- Carries a small robot wheel on its motor shaft and spaces its two roller plates. Datum: the axle is Z, z = 0 mid-tread.
- Shaft: 4 mm D, 3.5 mm over the flat, 10 to 18 mm long, entering from +Z. It must run on centre.
- Plate faces bear at z = ±6.8. The lower plate has a central spigot, 8 mm across and 1.6 high; the upper has a 15.7 mm hole.
- A cover with a 15.9 mm hole ends at z = 14.
- Three M3 bolts run through on a 22 mm circle at 0, 120 and 240°, pulling 200 N each. Their nuts reach z = 18, and as they turn, their corners come within 7.8 mm of the axle.
- Rollers sweep to 13.3 mm from the axle between the plates.
- The motor stands beyond z = 22.
- 0.15 N m both ways, 10 N of weight, 7 N of side thrust.
- The user locks and frees the shaft from the side with a small key.
- Indoors, to 35 °C; 300 a year.

The hub has to space, centre and drive, and let go of the shaft on demand. I print it in PLA, standing on a 24.5 mm drum that clears the rollers by 1 mm. The drum is 13.6 mm high, with a groove for each bolt and an 8.2 mm socket for the spigot. A 15.5 mm boss centres the upper plate.

A steel nut takes the thread of an M3 set screw, since a thread in plastic would wear. The nut drops into a slot open at the boss's end, which prints without support. The slot sits close to the bore: a 1 mm web inside leaves 2.95 mm of wall outside, where the nut pushes.

The screw lies at z = 15.6, just above the cover and midway between two bolts, so that the key gets in. The bore is 4.2 mm across and 3.7 over its flat. It is shifted 0.1 mm toward the screw, which therefore clamps the shaft on centre. A 0.3 mm chamfer leads the shaft in.

CAD program (CadQuery, mm):

```python
"""Hub."""

import math

import cadquery as cq

FIT, SEAT_FIT = 0.2, 0.1  # a side: between printed pieces, and where the hub centres a plate
PLATE_IN = 6.8
BOSS_D, BOSS_END, BOSS_ROUND = 15.5, 18.8, 0.6
DRUM_D, SPIGOT_D, SPIGOT_H = 24.5, 8, 1.6
SHAFT_D, SHAFT_FLAT, SHAFT_FIT = 4, 1.5, 0.1  # 4 mm D shaft of a 25 mm gearmotor, 3.5 over the flat
SHAFT_LEAD = 0.3  # chamfer at the mouth
SET_Z = 15.6
SET_ANGLE = -60
SLOT_R = 2.7  # close to the bore, which leaves 3 mm of wall behind the nut
SLOT_T, SLOT_W, SLOT_ROUND = 2.1, 5.9, 0.35  # takes an ISO 4035 M3 thin nut, up to 1.8 high
M3_CLOSE = 3.2
BOLTS, BOLT_CIRCLE = 3, 22
set_place = cq.Plane(
    origin=(0, 0, SET_Z),
    xDir=(0, 0, -1),
    normal=(math.cos(math.radians(SET_ANGLE)), math.sin(math.radians(SET_ANGLE)), 0),
)

nut_r = SLOT_W / math.sqrt(3)  # to a corner
slot = (
    cq.Workplane(set_place)
    .workplane(offset=SLOT_R)
    .polyline([
        (-SLOT_W, -SLOT_W / 2),
        (nut_r / 2, -SLOT_W / 2),
        (nut_r, 0),
        (nut_r / 2, SLOT_W / 2),
        (-SLOT_W, SLOT_W / 2),
    ])
    .close()
    .extrude(SLOT_T)
    .edges(cq.selectors.PerpendicularDirSelector(set_place.zDir))
    .fillet(SLOT_ROUND)
)

# Drum that spaces the plates and drives the bolts by three grooves
grooves = (
    cq.Workplane("XY")
    .polarArray(BOLT_CIRCLE / 2 + M3_CLOSE / 2, 0, 360, BOLTS)
    .slot2D(2 * M3_CLOSE, M3_CLOSE)
    .extrude(PLATE_IN, both=True)
)
part = cq.Workplane("XY").circle(DRUM_D / 2).extrude(PLATE_IN, both=True).cut(grooves)
boss = cq.Workplane("XY").circle(BOSS_D / 2).extrude(BOSS_END).faces(">Z").edges().fillet(BOSS_ROUND)
part = part.union(boss)

# Socket for the back plate's spigot
socket = (
    cq.Workplane("XY", origin=(0, 0, -PLATE_IN))
    .circle(SPIGOT_D / 2 + SEAT_FIT)
    .extrude(SPIGOT_H + 2 * FIT)
)
part = part.cut(socket)

# D bore, to the middle of the tread; its play lies toward the set screw, which so clamps the shaft on centre
bore_r = SHAFT_D / 2 + SHAFT_FIT
flat_x = SHAFT_FLAT + 2 * SHAFT_FIT
flat_y = math.sqrt(bore_r**2 - (flat_x - SHAFT_FIT) ** 2)
bore = (
    cq.Workplane("XY")
    .moveTo(flat_x, -flat_y)
    .threePointArc((SHAFT_FIT - bore_r, 0), (flat_x, flat_y))
    .close()
    .extrude(BOSS_END)
    .rotate((0, 0, 0), (0, 0, 1), SET_ANGLE)
)
part = (
    part.cut(bore)
    .faces(">Z")
    .edges(cq.selectors.BoxSelector(
        (-SHAFT_D, -SHAFT_D, BOSS_END - 0.1), (SHAFT_D, SHAFT_D, BOSS_END + 0.1), boundingbox=True
    ))
    .chamfer(SHAFT_LEAD)
)

# Slot for the captive nut, open to the end face, and the set screw's hole
set_hole = cq.Workplane(set_place).circle(M3_CLOSE / 2).extrude(BOSS_D)
result = part.cut(slot).cut(set_hole)
```
